Two load ports hang side by side on the front of a wafer sorter, and this beam holds their upper ends exactly 505 mm apart. Measure from the cabinet's middle, the beam's underside and its outer face, on which the ports lie.

The port centres are at x ±252.5. Each port has two M8 holes, 180 either side of its centre and 22.5 up, that clamp 7 mm. On its centre, at the same height, an upright slot takes a 6 x 20 dowel that must stand 8 proud of the beam. A port weighs about 60 kg, at most 150 out; a 9 kg pod stands up to 251 out. The lower fixings are 1,270 below these.

A filler strip, 2 thick, needs M5 at x 0, 22.5 up. A fascia, also 2 thick, needs M5 at x -405, 0 and 405, 67.5 up. The posts are 920 apart, with M8 clearance holes that clamp 7 mm, 22.5 in from the outer face, 22.5 and 67.5 up. Quantity: 40 a year.

What matters here is the place of the two dowels, since they set the ports' pitch. Both holes are reamed in one beam, 505 apart, 6 across and 15 deep; the dowels sink 12. The ports' slots are upright, so these dowels fix only the sideways position.

The beam is a 6063-T6 extrusion, 45 x 90 and 920 long, anodised with the dowel holes masked. Its end screws are tapped into the profile's two cores.

The level webs are 16 thick. The ports' M8 threads enter them edge-on and keep 4 mm of metal above and below; a web of 8 would be cut through by the thread. The M5 threads for filler and fascia lie in the same webs, so no screw depends on the 3 mm wall.

One port with its pod pulls outward at the top with (589 x 150 + 88 x 251)/1,270 = 87 N, which is little for two M8 screws.

The part in CadQuery (millimetres):

```python
"""Port header. x counts from the cabinet's middle; the outer face lies at y = 650, and the underside at z = 1330."""

import cadquery as cq

SIDES = (-1, 1)
PITCH = {5: 0.8, 8: 1.25}
DOWEL = (6, 20)
DOWEL_HOLE_DEPTH = 15


def core_d(d):
    return round(d - PITCH[d], 1)


def about(half, middle=0):
    return middle - half, middle + half


def row(first, step, count):
    return [first + step * k for k in range(count)]


def mid(span):
    return (span[0] + span[1]) / 2


WIDTH = 1100
DEPTH = 650
CELL, PROFILE_WALL, HEAVY_WEB, PROFILE_R, VOID_R, CORE_D = 45, 3, 16, 2, 1, 6.8  # inside of the profile
SIDE_X = WIDTH / 2
INNER_X = SIDE_X - 2 * CELL
FAR_Y = DEPTH - CELL / 2
HEADER_Z = (1330, 1420)
JOINT_FLOOR = 7


def cores(span):
    return row(span[0] + CELL / 2, CELL, round((span[1] - span[0]) / CELL))


PANEL_T = 2
PORT_PITCH = 505
PORT_XS = about(PORT_PITCH / 2)
LOW_Z, HIGH_Z = cores(HEADER_Z)
PORT_SCREWS = [(x, LOW_Z) for port_x in PORT_XS for x in about(180, port_x)]
HEADER_DOWELS = [(x, LOW_Z) for x in PORT_XS]
FILLER_SCREWS = [(0, LOW_Z)]
FASCIA_SCREWS = [(x, HIGH_Z) for x in row(-405, 405, 3)]


def thread_depth(d, length, grip):
    return length - grip + 1.5 * PITCH[d]


def holes(d, points, depth):
    """Round holes from the front face inwards, at points (x, z)."""
    return cq.Workplane("XZ", origin=(0, DEPTH, 0)).pushPoints(points).circle(d / 2).extrude(depth)


def tap(body, points, d, length, grip):
    """Tapped holes: the thread runs 1.5 pitches past the screw's tip, the core hole 2 pitches further."""
    depth = thread_depth(d, length, grip)
    return body.cut(holes(d, points, depth)).cut(holes(core_d(d), points, depth + 2 * PITCH[d]))


# A closed extrusion: a cored hub in each cell, and webs on the grid lines, which take the screws
section = cq.Workplane("YZ", origin=(-INNER_X, FAR_Y, mid(HEADER_Z)))
void = (CELL - HEAVY_WEB) / 2 - PROFILE_WALL
void_at = (HEAVY_WEB + void) / 2

end_voids = (
    section.pushPoints([(y, z) for y in about(void_at) for z in about(CELL / 2 + void_at)])
    .rect(void, void)
    .extrude(2 * INNER_X)
    .edges("|X")
    .fillet(VOID_R)
)
middle_voids = (
    section.pushPoints([(y, 0) for y in about(void_at)])
    .rect(void, CELL - HEAVY_WEB)
    .extrude(2 * INNER_X)
    .edges("|X")
    .fillet(VOID_R)
)
core_holes = section.pushPoints([(0, z) for z in about(CELL / 2)]).circle(CORE_D / 2).extrude(2 * INNER_X)

header = (
    section.rect(CELL, HEADER_Z[1] - HEADER_Z[0])
    .extrude(2 * INNER_X)
    .edges("|X")
    .fillet(PROFILE_R)
    .cut(end_voids)
    .cut(middle_voids)
    .cut(core_holes)
)

# Threads in the ends of the cores
for side in SIDES:
    header = header.cut(
        cq.Workplane("YZ", origin=(side * INNER_X, FAR_Y, 0))
        .pushPoints([(0, z) for z in cores(HEADER_Z)])
        .circle(8 / 2)
        .extrude(-side * thread_depth(8, 25, JOINT_FLOOR))
    )

header = tap(header, PORT_SCREWS, 8, 20, 7)
header = tap(header, FILLER_SCREWS + FASCIA_SCREWS, 5, 10, PANEL_T)
header = header.cut(holes(DOWEL[0], HEADER_DOWELS, DOWEL_HOLE_DEPTH))

result = header
```
